- Hides the end of a robot's shoulder joint; one on each side, identical.
- Datum: joint axis and the metal flange that the cap is screwed to.
- Flange: four M3 threads on Ø64 mm at 45°.
- The cap closes a round opening of Ø104 mm in the 5 mm wall of a crowned, hollow casting. The casting's surface round the opening lies 24 mm above the flange.
- On one side a bracket and cable bundle rise to 21 mm above the flange. They come in from the side, under the casting's wall.
- Overall width of the shoulder allows 33 mm above the flange.
- Loads: a knock or a leaning hand.
- White, in full view; dry rooms.
- 800 a year.

The opening's 5 mm edge already hides the edge of the cap, and a skirt down to the flange would block the cables, so the cap has none. I make it a crowned disc, Ø103 and 2.5 mm thick, standing on four posts. The space below stays open for the cables, with at least 21.5 mm under the disc against the 21 mm they need.

The crown has a radius of 225 mm. It meets the casting's surface at 24 mm and rises to 30 mm on the axis, so the joint looks continuous, with a 0.5 mm seam round it.

At 800 a year a simple mould in PC-ABS pays, and the colour is in the plastic. The posts are Ø8.6 at the foot and widen by 1° of taper toward the disc. Each is hollow: a Ø6.2 well takes the screw head down to a 2.5 mm floor at the flange. An M3 × 8 screw then reaches 5.5 mm into the metal, and a knock goes straight down the posts.

The model, in CadQuery:

```python
"""Shoulder cap."""

import math
import cadquery as cq

COVER_WALL = 2.5  # mouldings
CLEAR = {3: 3.4, 4: 4.5, 5: 5.5, 6: 6.6, 8: 9, 10: 11}  # ISO 273
FORK_SEAT = 81
FORK_FLANGE_T = 4
CAP_DOME = 225  # radius of the axis caps' crown
CAP_D, CAP_TOP, CAP_PCD = 103, 115, 64
POST_D, WELL_D = 8.6, 6.2


def cap_shape(wall=0):
    top, r, dome = CAP_TOP - FORK_SEAT - FORK_FLANGE_T - wall, CAP_D / 2 + wall, CAP_DOME - wall
    rim = top - dome + math.sqrt(dome ** 2 - r ** 2)
    half = math.asin(r / dome) / 2
    return (
        cq.Workplane("XZ")
        .moveTo(0, -wall)
        .lineTo(r, -wall)
        .lineTo(r, rim)
        .threePointArc((dome * math.sin(half), top - dome + dome * math.cos(half)), (0, top))
        .close()
        .revolve(360, (0, 0), (0, 1))
    )


def discs(d, z=0):
    return cq.Workplane("XY", origin=(0, 0, z)).polarArray(CAP_PCD / 2, 45, 360, 4).circle(d / 2)


posts = discs(POST_D).extrude(45, taper=-1).intersect(cap_shape(COVER_WALL / 3))

result = (
    cap_shape()
    .cut(cap_shape(COVER_WALL))
    .union(posts)
    .cut(discs(WELL_D, COVER_WALL).extrude(42, taper=-1))
    .cut(discs(CLEAR[3]).extrude(COVER_WALL))
)
```
